Background: the electronics end of a robot joint needs a removable cover, within people's reach, against dust and the odd splash.

Requirements, with z along the joint's axis:
- The housing is 88 mm outside and 82 inside. Its end is a slanted plane that crosses the axis at z = 95 and rises at 20.5° toward 0°.
- A foam gasket, 3 mm wide and 3 thick, lies on that end and should be squeezed to 2.
- Three posts with M3 threads end at z = 110.6, on a radius of 35.8 at 60°, 180° and 300°. The screws have round heads 5.7 mm across.
- Wires in the middle rise to z = 114.
- No sharp edges outside.
- 4,000 a year, in a colour that marks the joints.

At 4,000 a year a mould pays, and it gives the domed shape and the colour at once. PP is tough enough to take knocks in a 2 mm wall.

The screws clamp 2.5 mm floors onto the posts. The posts therefore set the height, and a rebate 2 mm above the housing's end squeezes the gasket by a third however hard the screws are turned. The cap's own edge stops 0.85 mm short of the housing, so it never bears there. A lip round that edge stands proud of the housing, by 0.8 mm at the low side and 0.45 at the high side, and leaves material outside the rebate.

Everything has to leave the mould along the axis. The side wall leans in by 2.5 mm over its height, and the screw recesses are notches that run out through the edge, 6.2 mm wide at the floor and wider above. The top reaches z = 118, so the wires have about 2 mm over them. Its rim is rounded 4 mm.

Two kinds of outside edge would be sharp if left as cut: the lip's lower edge, which comes to about 70° at 180° and stands proud of the housing, and the outer edge of each recess floor. The lip's edge is rounded 0.4 mm, which leaves a flat about 0.5 mm wide inside it, and the parting line lies at the top of that round. The floor's edge is rounded 0.7 mm, like the edges of the recess's sides. To let that round run on from side to floor, the recess has 0.2 mm corners. They lie outside the 6.2 mm flat, so the screw's head keeps its room, and the walls beside the recess are still 1.5 mm thick.

The model, in build123d:

```python
"""Large cap."""

import math
from build123d import *

RATIO, GEAR_EFFICIENCY, LIP_DRAG = 100, 0.7, 0.03  # drag of a seal: N for each mm of its lip
HOTTEST_AIR, RATED_AIR, HOTTEST_WINDING = 50, 25, 130
WARM_SHARE = math.sqrt((HOTTEST_WINDING - HOTTEST_AIR) / (HOTTEST_WINDING - RATED_AIR))  # of a motor's torque, in the hottest air
SUPPLY_VOLTS = 48
CLEAR = {2: 2.4, 2.5: 2.9, 3: 3.4, 4: 4.5, 5: 5.5, 6: 6.6}
SPIGOT_H = 6
FLANGE_SCREW_SEAT = 1.5
RUBBER_T = 1.2
RUBBER_STRETCH = 0.021
RUBBER_UNDER = 1.5
RING_PLAY = 0.15
SEAL_W = 3
LIP_T = 1.3
WAVE_GAP = 0.7
CUP_NOSE_H = 7
STEM_STEP = 0.25
STEM_BEARING_SEAT = 3.5
PLATE_SEAT = 3
SHIM_T = 0.5
CLUTCH_GAP = 1.8
DRIVE_PLATE_T = 0.8
FACING_T = 0.5
STAR_T = 1.5
FLAT_START = 0.3
DISC_HUB = 3
POST_ANGLES = (60, 180, 300)
LONG_POST = 13
SHORT_POST = 5
BOARD_T = 1.6
COVER_T = 2
CAP_WALL, CAP_EDGE, CAP_CROWN, CAP_LIP, CAP_LIP_H, CAP_BOSS, CAP_BOSS_H, CAP_RECESS, CAP_FLOOR, CAP_ROUND = 2, 4, 0.6, 0.8, 3, 9.4, 7.4, 6.2, 2.5, 0.7
CAP_HEM, CAP_CORNER = 0.4, 0.2  # rounds under the lip, and between each recess's floor and its sides
GASKET_SEAT = 2
GASKET_GAP = 0.85
POWER_NETS, BUS_NETS, MOTOR_NETS = [f"+{SUPPLY_VOLTS}V", "GND"], ["RS485_A", "RS485_B"], ["PHASE_U", "PHASE_V", "PHASE_W"]
FUSED_NETS = [POWER_NETS[0] + "_FUSE", "GND"]


def polar(r, angle):
    return r * math.cos(math.radians(angle)), r * math.sin(math.radians(angle))


class Sizes:
    def __init__(self, **sizes):
        self.given = sizes

    def __getattr__(self, name):  # for sizes that were given, not worked out
        return self.given[name]


def joint_size(**sizes):
    """One size of joint. Heights count from the output face toward the cap; the side port points along +x."""
    j = Sizes(**sizes)
    j.plate_d = j.ring - 2 * RUBBER_T
    j.rubber_bore, j.rubber_grip = round(j.plate_d - min(j.plate_d * RUBBER_STRETCH, RUBBER_UNDER), 1), j.plate_t - 2 * RING_PLAY
    if j.cup:  # flat cup gear: the circular spline lies on the housing and the flexspline carries the output
        j.cross_z, j.flex_z = j.hub_t, j.hub_t + j.cross_w
        j.seat = j.flex_z + j.cup
        j.ratio, j.cam_z, j.gear_screw_z, j.hub_screw_z = -RATIO, j.seat - j.spline_w - 1, j.cross_z + CUP_NOSE_H, -SPIGOT_H
    else:  # hat gear: the flexspline's brim lies on the housing and the circular spline carries the output
        j.cross_z = j.hub_t + j.spline_w
        j.flex_z = j.cross_z + 0.5 + j.cross_w
        j.seat = j.flex_z + j.brim
        j.ratio, j.cam_z, j.gear_screw_z, j.hub_screw_z = RATIO + 1, j.hub_t + 0.5, j.cross_z + 0.5, FLANGE_SCREW_SEAT
    j.front_z = j.seat + SEAL_W + LIP_T + WAVE_GAP
    j.floor = j.front_z + j.bearing_w
    j.stack_z = j.floor - j.sink + 1 + j.winding
    j.deck = j.stack_z + j.stack + PLATE_SEAT
    j.trough = j.winding + 1 - PLATE_SEAT
    j.brake_z = j.deck + j.bearing_w
    j.plate_top = j.brake_z + 1
    j.flats_z = j.brake_z + FLAT_START
    j.star_z = j.flats_z + DRIVE_PLATE_T + FACING_T
    j.spring_z = j.star_z + STAR_T + FACING_T + DRIVE_PLATE_T
    j.clip_z = j.spring_z + CLUTCH_GAP + SHIM_T
    j.disc_z = j.brake_z + 8.1
    j.shaft_top = j.disc_z + DISC_HUB
    j.stem_z = j.shaft_top - STEM_BEARING_SEAT
    j.board_z = j.plate_top + LONG_POST
    j.cover_z = j.board_z + BOARD_T + j.cover_post
    j.boss_z = j.cover_z + COVER_T + SHORT_POST
    j.top = j.boss_z + CAP_BOSS_H
    j.stem, j.tube = j.stem_bearing[0], j.stem_bearing[0] + 2 * STEM_STEP
    j.cam_bore, j.tip_d, j.shaft_bore = j.journal - 1, j.journal - 2, j.stem_bearing[1] - 1.5
    j.seal_drag = sum(LIP_DRAG * math.pi * d * d / 2000 for d in (j.journal, 0 if j.cup else j.tip_d))
    j.rated = math.floor(10 * min((j.motor_nm * WARM_SHARE - j.seal_drag) * abs(j.ratio) * GEAR_EFFICIENCY, j.gear_nm)) / 10
    j.star_r = j.pin_r + 1.3
    j.head_r = j.star_r + 4
    j.flat_x = j.stator / 2 + 2.5
    j.board_r = j.post_r + 3.9
    j.reader_r = j.stem / 2 + 3.4
    j.tie_posts = [(j.flat_x - 2.7, j.tie_y)] if j.port_tie else []
    j.rim_plane = Plane(Pos(0, 0, j.rim) * Rot(0, -j.slope, 0))
    j.port_place = Location(Plane((j.port, 0, j.out), (0, 0, 1), (1, 0, 0)))
    # Headers of the drive board: a row along the flat, and the rest round the cover plate.
    row = lambda y: (j.flat_x - j.plug_inset, y, -90)
    rim = lambda angle: (*polar(j.cover_d / 2 + 7.5, angle), angle - 90)
    j.plugs = {"centre power": Sizes(series=j.series, nets=POWER_NETS, at=rim(210)), "centre bus": Sizes(series="PH", nets=BUS_NETS, at=rim(271)),
               "port power": Sizes(series=j.series, nets=POWER_NETS, at=row(j.plug_row[1])), "port bus": Sizes(series="PH", nets=BUS_NETS, at=row(j.plug_row[2])),
               "motor": Sizes(series=j.series, nets=MOTOR_NETS, at=row(j.plug_row[0])), "brake": Sizes(series="PicoBlade", nets=[POWER_NETS[0], "BRAKE"], at=rim(155)),
               "thermistor": Sizes(series="ZH", nets=["WINDING", "GND"], at=row(j.plug_row[3]))}
    if j.fused:
        j.plugs[j.fused].nets, j.plugs[j.fused].series = FUSED_NETS, "EH"  # a series of its own, so that the inlet can't be plugged in past the fuse
    return j


LARGE = joint_size(
    name="Large", d=88, out=65.85, port=54, port_d=86, ring=87, gap=7.5, rim=95, slope=20.5, lean=2.5, post_r=35.8,
    inner=82, plate_t=3, pilot=64, bolt=4, bolts=10, bolt_pcd=74, bolt_l=12, keyhole=8.6, twist=12,
    gear="high-torque hat unit 17", gear_d=80, gear_pcd=74, gear_screw=3, gear_screws=12, gear_screw_l=25, race=63, cross_w=17, brim=3, cup=0,
    hub_t=8, hub_d=60, hub_pcd=54, hub_screw=3, hub_screws=12, hub_screw_l=20, spline_w=6.5, teeth_d=43.2, orings=(46, 66),
    stator=60, stack=16, winding=4, sink=3, air_gap_d=42, magnet_bore=33, bearing=6804, journal=20, bearing_d=32, bearing_w=7, race_d=23.8,
    wave_bore=26.5, waves=4, wave_free=1.8, wave_n=120,
    stem_bearing=(10, 15, 4), clip_t=1.2, clip_groove=19, shim_d=28, facing_d=27, clutch_n=100, pin_r=27, disc=36, cover_post=LONG_POST, cover_d=42,
    series="VH", plug_inset=5.2, plug_row=(-9.5, 1.7, 10, 16.5), tie_y=14, fused=None, port_tie=True, mount_r=18,
    motor_nm=0.76, motor_amps=4.5, gear_nm=51, peak=56, speed=180, gear_grams=630, motor_grams=270)
UP = (Align.CENTER, Align.CENTER, Align.MIN)


def at_height(points, z):
    return [(x, y, z) for x, y in points]


def posts(j):
    return [polar(j.post_r, angle) for angle in POST_ANGLES]


def cap_dome(j, wall=0.0):
    """The cap's drafted wall, rounded edge and crown; with wall, the room inside."""
    low = j.rim - j.d / 2 * math.tan(math.radians(j.slope)) - 1
    r, top = j.d / 2 - wall, j.top - wall
    with BuildPart() as dome:
        with BuildSketch(Plane.YZ) as section:
            with BuildLine():
                Polyline((0, top), (0, low), (r, low), (r - j.lean, top - CAP_CROWN))
                TangentArc((0, top), (r - j.lean, top - CAP_CROWN), tangent=(1, 0))
            make_face()
            fillet(section.vertices().sort_by(Axis.Y)[-2], CAP_EDGE - wall)
        revolve(axis=Axis.Z)
    return dome.part


def cap_notches(j, width, z, corner=0.0):
    """Drafted notches from the three screws out through the cap's edge; with corner, rounded beside a flat floor of this width."""
    with BuildPart() as notch:
        for rise, draft in ((0, 0), (CAP_BOSS_H, 0.4)):
            with BuildSketch(Plane.XY.offset(z + rise)):
                SlotCenterPoint((j.post_r + CAP_BOSS, 0), (j.post_r, 0), width + 2 * corner + draft)
        loft()
        if corner:
            fillet(notch.edges().group_by(Axis.Z)[0], corner)
    return [Rot(0, 0, angle) * notch.part for angle in POST_ANGLES]


def cap_outside(j):
    """The cap as a solid, before the slanted cut: dome, beaded lip and the notches of its screws."""
    dome, floor = cap_dome(j), j.boss_z + CAP_FLOOR
    notches = cap_notches(j, CAP_RECESS, floor, CAP_CORNER)
    low = dome.bounding_box().min.Z
    with BuildPart() as cap:
        with Locations((0, 0, low)):
            Cone(j.d / 2 + CAP_LIP, j.d / 2 + CAP_LIP - 0.01 * (j.top - low), j.top - low, align=UP)
        split(bisect_by=j.rim_plane.offset(GASKET_GAP + CAP_LIP_H), keep=Keep.BOTTOM)
        fillet(cap.edges().filter_by(GeomType.ELLIPSE), CAP_ROUND)
        add(dome)
        add(notches, mode=Mode.SUBTRACT)
        fillet(cap.edges(Select.NEW), CAP_ROUND)  # all round each recess, along its floor too
    return cap.part


def cap_room(j):
    """The hollow under the cap, with the gasket's rebate and the screw holes through its bosses."""
    dome, bosses = cap_dome(j, CAP_WALL), cap_notches(j, CAP_BOSS, j.boss_z)
    with BuildPart() as room:
        with Locations((0, 0, dome.bounding_box().min.Z)):
            Cylinder(j.d / 2 - 0.3, j.d, align=UP)
        split(bisect_by=j.rim_plane.offset(GASKET_SEAT), keep=Keep.BOTTOM)
        add(dome)
        add(bosses, mode=Mode.SUBTRACT)
        with Locations(*at_height(posts(j), j.boss_z)):
            Cone(CLEAR[3] / 2 + 0.05, CLEAR[3] / 2, CAP_FLOOR, align=UP)
    return room.part


j = LARGE

outside, room = cap_outside(j), cap_room(j)
with BuildPart() as cap:
    add(outside)
    add(room, mode=Mode.SUBTRACT)
    split(bisect_by=j.rim_plane.offset(GASKET_GAP), keep=Keep.TOP)
    lip_end = cap.faces().filter_by(j.rim_plane).sort_by(Axis.Z)[0]
    fillet(lip_end.outer_wire().edges(), CAP_HEM)  # the mould parts at the top of this round

result = cap.part
```
